A robot's forearm roll is driven through this gear, on the hollow input sleeve of a reducer. It has a second job: a shaft for the wrist comes out through the sleeve, and its rear bearing needs a seat here.

From the sleeve's 44 mm shoulder, toward the motors:
- sleeve 36.02 mm across, from 0 to 17, with a 5 mm key whose top is 20 mm from the axis
- bearing for the wrist shaft, 42 outside, 9 wide, from 18 to 27; its outer ring must slide as the shaft grows
- pinion with 38 teeth, module 1.5, 20°, from 10 to 25, on an axis 75 mm away
- another wheel from 29 on

The chamber is 100 mm across and greased. The sleeve takes 10 Nm at peak, reversing, at up to 2,920 rpm. Make 1,000 a year.

The pinion and the 75 mm between axes call for 62 teeth. Their tips are 96 mm across, 2 mm inside the chamber. With 10 / 0.0465 = 215 N on the teeth, a 14 mm face is ample. It runs from 11 to 25, within the pinion's width.

The part is really a stepped hub with teeth round it. A 36 mm bore is pressed on the sleeve up to the shoulder. Beyond it the bore opens to 42.02 mm, 10 deep, as the bearing's seat. The 0.02 mm of play lets the ring slide, and 1 mm stays free at its floor. Both bores are in one piece, so the wrist shaft runs true to the sleeve.

The hub is 54 mm across, which leaves 6 mm round the bearing and 6.6 at the keyway's corners. It ends at 27, 2 mm short of the next wheel. Material is 16MnCr5, hobbed, case-hardened and ground.

The part in build123d (millimetres):

```python
"""J4 gear. The sleeve's shoulder is at z = -22, and the motors lie toward -z."""

import math
from collections import namedtuple
from build123d import *

Z = Vector(0, 0, 1)
Round = namedtuple("Round", "outside inside edge cords nose", defaults=((), 0.5, (), ()))
Gear = namedtuple("Gear", "module teeth start end blank key")  # key: (width, depth from the axis)
FLOATING = 0.02
KEYWAY_CORNER = 0.25
PRESSURE_ANGLE, BACKLASH = 20, 0.12


def spur(module, teeth, start, end, inside, key=None, hubs=()):
    rim = (module * (teeth + 2), start, end)
    return Gear(module, teeth, start, end, Round(sorted([rim, *hubs], key=lambda step: step[1]), inside, 0.4), key)


J4_GEAR = spur(1.5, 62, -47, -33, [(42 + FLOATING, -49, -39), (36, -39, -22)], (5, 20.3), [(54, -49, -47), (54, -33, -22)])


def across(way, level=0):
    """The plane square to an axis, with its sketch in (x, y), (x, z) or (y, z)."""
    if abs(way.Z):
        return Plane.XY.offset(level)
    return Plane.XZ.offset(-level) if abs(way.Y) else Plane.YZ.offset(level)


def polar(radius, angle):
    return radius * math.cos(math.radians(angle)), radius * math.sin(math.radians(angle))


def evenly(count, first=0):
    return [first + 360 * k / count for k in range(count)]


def corners(length, width, u=0, v=0):
    return [(u + a * length / 2, v + b * width / 2) for a, b in ((-1, -1), (1, -1), (1, 1), (-1, 1))]


CUT = Mode.SUBTRACT


def outline(plane, points, corner=0, inset=0):
    with BuildSketch(plane) as sketch:
        turning = sum(a[0] * b[1] - a[1] * b[0] for a, b in zip(points, [*points[1:], points[0]]))
        Polygon(*(points if turning > 0 else points[::-1]), align=None)
        if inset:
            offset(amount=-inset, kind=Kind.INTERSECTION)
        if corner:
            fillet(sketch.vertices(), corner)
    return sketch.sketch


def prism(way, points, start, end, corner=0, inset=0, mode=Mode.ADD):
    extrude(outline(across(way, start), points, corner, inset), end - start, dir=way, mode=mode)


def spun(profile):
    """A profile of (radius, z), turned about z."""
    return Solid.revolve(Face(Wire.make_polygon([(r, 0, z) for r, z in profile])), 360, Axis.Z)


def revolved(profile, places=(Location(),), mode=Mode.ADD):
    add([spun(profile).moved(place) for place in places], mode=mode)


def contour(steps, edge, side):
    """(radius, z) along steps, with a lead-in on each edge that stands out. side: 1 outside, -1 in a bore."""
    points = []
    for k, (d, start, end) in enumerate(steps):
        for z, other, way in ((start, k - 1, 1), (end, k + 1, -1)):
            drop = side * (d - steps[other][0]) / 2 if 0 <= other < len(steps) else math.inf
            pair = [(d / 2 - side * edge, z), (d / 2, z + way * edge)] if drop > 1.5 * edge else [(d / 2, z)]
            points += pair[::way]
    return points


def section_of(shape):
    """The outside and the inside of a turned piece, both with z rising."""
    outside, inside = contour(shape.outside, shape.edge, 1), contour(shape.inside, shape.edge, -1)
    start, end = outside[0][1], outside[-1][1]
    if shape.nose:
        d, tip, foot = shape.nose
        outside = [(d / 2, tip), (outside[1][0], foot), *outside[2:]] if tip < foot else [*outside[:-2], (outside[-2][0], foot), (d / 2, tip)]
    if not inside:
        return outside, [(0, start), (0, end)]
    d, _, floor = shape.inside[-1]
    return outside, inside if floor == end else [*inside[:-2], (d / 2, floor), (0, floor), (0, end)]


def half_gap(module, teeth, radius):
    """Half the angle of the gap between two involute teeth at a radius, in degrees."""
    pitch, pressure = module * teeth / 2, math.radians(PRESSURE_ANGLE)
    roll = math.acos(min(pitch * math.cos(pressure) / radius, 1))
    return math.degrees((math.pi * module / 2 + BACKLASH) / (2 * pitch) + math.tan(roll) - roll - math.tan(pressure) + pressure)


def keyway(key, start, end, mode=CUT):
    prism(Z, corners(key[1], key[0], key[1] / 2), start, end, KEYWAY_CORNER, mode=mode)


gear = J4_GEAR

module, teeth = gear.module, gear.teeth
pitch, step = module * teeth / 2, 360 / teeth
root, tip = pitch - 1.25 * module, pitch + module
first = max(root, pitch * math.cos(math.radians(PRESSURE_ANGLE)))
flank = [(r, step / 2 - half_gap(module, teeth, r)) for r in (root, first, pitch, tip)]
edges = []
for middle in evenly(teeth):
    back, front = ([(*polar(r, middle + side * half), gear.start) for r, half in flank] for side in (-1, 1))
    edges += [Edge.make_three_point_arc(*side[1:]) for side in (back, front)]
    edges += [Edge.make_line(*side[:2]) for side in (back, front) if first > root]
    edges += [Edge.make_line(back[-1], front[-1]), Edge.make_line(front[0], (*polar(root, middle + step - flank[0][1]), gear.start))]
outside, inside = section_of(gear.blank)
with BuildPart() as wheel:
    revolved([(0, outside[0][1]), *dict.fromkeys((min(r, root - 1), z) for r, z in outside), (0, outside[-1][1])])
    extrude(Face(Wire(edges)), gear.end - gear.start, dir=Z)
    revolved([(0, inside[0][1]), *inside, (0, inside[-1][1])], mode=CUT)
    if gear.key:
        keyway(gear.key, inside[0][1], inside[-1][1])

result = wheel.part
```
